- Needed: 300 a year, one on the free end of each ball screw in an electric cylinder.
- Job: to keep that end from whipping inside the hollow piston rod.
- Screw end, measured from its shoulder: 16 mm diameter up to the shoulder, then a stub of 8 mm diameter and 9 mm length, with an M4 thread in its end.
- Rod: 18 mm plain steel bore. It doesn't turn, but slides 200 mm along the screw at up to 250 mm/s.
- The screw turns at up to 3,000 rpm.
- With the cylinder closed, the next part inside the rod is 46 mm beyond the shoulder; stay 20 mm short of it.
- Side load is light: only the screw's own sag and imbalance. Some grease from the ball nut may reach it.

The surface runs at π × 17.6 mm × 50 turns a second = 2.8 m/s against bare steel, under little load. Acetal suits that: it slides well with little grease and won't score the rod. Its simple round shape is turned from bar.

The outside is 17.6 mm, 0.2 mm clear of the bore on each side. It touches only when the screw starts to wander. Chamfers of 1 mm at both ends lead it into the rod and keep an edge from scraping.

An 8 mm bore, 9 mm deep, sits on the stub and centres the guide. Above it a web remains, with a 4.5 mm hole and a countersink for one M4 screw. The head sinks into the guide, so the whole thing ends 14 mm beyond the shoulder, well short of the 26 mm allowed.

The model, in FreeCAD:

```python
"""Tip guide."""

import FreeCAD as App
import Part
from FreeCAD import Vector

ROD_BORE = 18
SCREW_TIP = 8
TIP_L = 9
GUIDE_L = 14
GUIDE_PLAY = 0.4
CLEAR = {3: 3.4, 4: 4.5, 5: 5.5, 6: 6.6}


def turned(*profile):
    """Revolves a profile of (diameter, z) about z."""
    points = [Vector(d / 2, 0, z) for d, z in profile]
    face = Part.Face(Part.makePolygon(points + points[:1]))
    return face.revolve(Vector(0, 0, 0), Vector(0, 0, 1), 360)


d = ROD_BORE - GUIDE_PLAY
result = turned((SCREW_TIP, 0), (d - 2, 0), (d, 1), (d, GUIDE_L - 1), (d - 2, GUIDE_L), (9, GUIDE_L), (CLEAR[4], GUIDE_L - 2.25), (CLEAR[4], TIP_L), (SCREW_TIP, TIP_L))
Part.show(result)
```
